Please design the piece that sets a bath spout's flow: at least 17 l/min with 3 bar across it, at most 24 l/min with 3.5 bar. Two identical ones are fitted in line, a few millimetres apart, so that the second lies in the first one's jet and should add no loss. That makes 40,000 a year.

Each lies loose in a round seat of Ø10.5 mm. For the upstream one, taking the seat's floor as datum, a sleeve's end face is 1.7 mm away. The sleeve's mouth is Ø9.2 mm there and narrows at 30° to the axis, down to a Ø8.3 mm bore. At the upstream end that mouth is formed by four spring arms, and the water's thrust on your part, about 30 N, must keep them from bending inward. Water is up to 70 °C and carries some grit. It must be possible to hook the part out for cleaning.

The flow sets the bore. A sharp 4.8 mm hole has 18.1 mm² and passes 0.67 × 18.1 × 24.5 m/s = 17.8 l/min at 3 bar. Leakage round the rim adds to that, so the total needs a flow test.

To keep this leakage small, the disc is 10.35 mm across in its 10.5 mm seat. It is 1.5 mm thick, which leaves 0.2 mm of end play.

A 30° cone, 9.1 mm across at its base and 1.5 mm high, points into the sleeve. Once the thrust has closed the 0.2 mm gap, the cone stands only 0.05 mm inside the mouth, so the arms can't bend inward and let go.

Acetal stands the hot water and moulds cheaply at 40,000 a year. The outside lies wholly in the cavity, so no parting line crosses the rim. The bore also gives a hook something to pull on.

The part in FreeCAD (millimetres):

```python
"""Throttle ring. Its flat face is at z = 0. The cone points into the sleeve."""

import math

import FreeCAD as App
import Part
from FreeCAD import Vector

SOCKET_D = 10.5
THROTTLE_D = 4.8  # two sharp orifices, the second in the jet of the first: about 18 l/min at 3 bar, plus the leakage round the rim
RING_D, RING_T = SOCKET_D - 0.15, 1.5  # close in its seat, so that little water passes round it
RING_NOSE_D, RING_NOSE, RING_CONE = 9.1, 1.5, 30

DOWN = Vector(0, 0, -1)

ring = Part.makeCylinder(RING_D / 2, RING_T, Vector(0, 0, -RING_T))
lower_edges = [e for e in ring.Edges if e.BoundBox.ZMax < -RING_T + 0.01]
ring = ring.makeChamfer(0.25, lower_edges)

nose_tip_r = RING_NOSE_D / 2 - RING_NOSE * math.tan(math.radians(RING_CONE))
nose = Part.makeCone(RING_NOSE_D / 2, nose_tip_r, RING_NOSE, Vector(0, 0, -RING_T), DOWN)
throttle = Part.makeCylinder(THROTTLE_D / 2, RING_T + RING_NOSE + 2, Vector(0, 0, 1), DOWN)
ring = ring.fuse(nose).cut(throttle)

result = ring
Part.show(result)
```
